Water enters a firefighting robot through a Storz B coupling, and this part joins that coupling to the feed pipe. From the pipe's end face as datum, the coupling's rear face stands 23 mm away on the same axis, and its internal G 2 1/2 thread is 30 mm long and ends at a ledge with a 65 mm bore. The pipe is stainless steel, 88.9 mm outside with a 3 mm wall, and the joint to it is permanent. The line must stand 16 bar, which pushes the coupling off with about 7 kN, and it carries up to 2,700 L/min toward the pipe. Dirty water, frost and a dragging hose are normal. 40 are made each year.

The part steps down from an 88.9 mm pipe to a 75.2 mm thread, and the water has to widen again behind it. I turn it from 304 hollow bar, the pipe's own kind of steel, so it can be TIG welded without a change of filler.

The weld end repeats the pipe's 3 mm wall. The outside stays at 88.9 mm for 23 mm, and its end is the shoulder on which the coupling seats. Then comes a neck of 71.5 mm as run-out for the thread, and 23 mm of G 2 1/2. Together they reach 29 mm into the coupling, which leaves 1 mm free at its ledge: with 1 mm more of thread there would be no gap, and the tip could strike there before the coupling seats on the shoulder. The whole nipple is 52 mm long.

The bore is 64 mm through the thread, so the neck keeps 3.75 mm of wall; 7 kN loads its 800 mm² with 9 MPa. Over the last 17 mm the bore opens as a cone to the pipe's 82.9 mm, so it meets the pipe without a step.

The part in build123d (millimetres):

```python
"""Inlet nipple. z = 0 is the weld end; the thread is G 2 1/2."""

import math
from build123d import *

PIPE_D = 88.9
PIPE_WALL = 3
INLET_THREAD = 75.184
INLET_LONG, INLET_NECK, INLET_ROOT = 52, (23, 29), 71.5  # the tip stays 1 clear of the coupling's ledge


def outline(*corners):
    """A face through corners (x, y); a third number rounds that corner, or bevels it if it is negative."""
    spots, runs = [Vector(c[0], c[1]) for c in corners], []
    for k, corner in enumerate(corners):
        here, size = spots[k], corner[2] if len(corner) > 2 else 0
        back, on = (spots[k - 1] - here).normalized(), (spots[(k + 1) % len(spots)] - here).normalized()
        half = math.acos(max(-1, min(1, back.dot(on)))) / 2
        reach = size / math.tan(half) if size > 0 else -size
        crown = here + (back + on).normalized() * (size / math.sin(half) - size) if size > 0 else None
        runs.append((here + back * reach, crown, here + on * reach))
    edges = []
    for (a, crown, b), following in zip(runs, runs[1:] + runs[:1]):
        if crown is not None:
            edges.append(Edge.make_three_point_arc(a, crown, b))
        elif (b - a).length > 1e-6:
            edges.append(Edge.make_line(a, b))
        if (following[0] - b).length > 1e-6:
            edges.append(Edge.make_line(b, following[0]))
    face = Face(Wire(edges))
    return face if face.normal_at().Z > 0 else -face


def lathe(*corners):
    """Half the section of a turned piece, from corners (diameter, z[, radius or -bevel])."""
    return Plane.XZ * outline(*[(c[0] / 2, *c[1:]) for c in corners])


with BuildPart() as nipple:
    revolve(lathe((PIPE_D - 2 * PIPE_WALL, 0), (PIPE_D, 0), (PIPE_D, INLET_NECK[0], -1), (INLET_ROOT, INLET_NECK[0]), (INLET_ROOT, INLET_NECK[1]),
                  (INLET_THREAD, INLET_NECK[1]), (INLET_THREAD, INLET_LONG, -1.5), (64, INLET_LONG, -0.5), (64, 17)), Axis.Z)

result = nipple.part
```
